A survey drone's battery is strapped to a flat deck, and a stop at each end has to keep it from creeping lengthwise. The pack weighs 1.8 kg and is 190 mm long and 68 wide, with 4 mm rounded edges, and it lies on rubber 1 mm above the deck. Two M3 studs, 30 mm apart across the pack, come up through the deck 103 mm from the pack's middle and stand 6.5 mm above it. Lock nuts 5.5 mm across flats and 4 mm high go on them and hold deck and stop together. Nothing hard may stand proud to snag the pack or its straps. A hard landing on a slope pushes the pack against one stop with about 23 N. There are four stops on an aircraft, so 480 a year.

The stop must touch the pack's flat end, above the rounded edge, and must hide its own nuts. A small block does both. It is printed in PA12, which won't scratch a battery's skin, and 480 a year don't earn a mould.

The block is 14 mm long, 44 wide and 9 high. Its face stands 96 mm from the pack's middle, which leaves 1 mm to drop the battery in. The pack's end is flat only from 5 mm above the deck, so 9 mm of height gives the stop something to meet. Its top edges are rounded by 1.5 mm.

Each stud passes a 3.4 mm hole in a 2 mm floor. The nut sits in an 8.5 mm well, wide enough for a slim socket, and its top is 3 mm below the block's. The wall between well and battery is still 2.75 mm thick.

CAD program (CadQuery, mm):

```python
"""Pack stop."""

import cadquery as cq

CLEAR = {2: 2.4, 2.5: 2.9, 3: 3.4, 4: 4.5}  # ISO 273 medium
ROUTED_R = 4
STOP_L = 14
STOP_W = 44
STOP_H = 9
STOP_FLOOR = 2
STOP_SCREWS = 30
NUT_ROOM_D = 8.5

stop = (
    cq.Workplane("XY")
    .rect(STOP_L, STOP_W)
    .extrude(STOP_H)
    .edges("|Z")
    .fillet(ROUTED_R)
    .faces(">Z")
    .edges()
    .fillet(1.5)
    .faces(">Z")
    .workplane(origin=(0, 0, STOP_H))
    .rarray(1, STOP_SCREWS, 1, 2)
    .cboreHole(CLEAR[3], NUT_ROOM_D, STOP_H - STOP_FLOOR)
)

result = stop
```
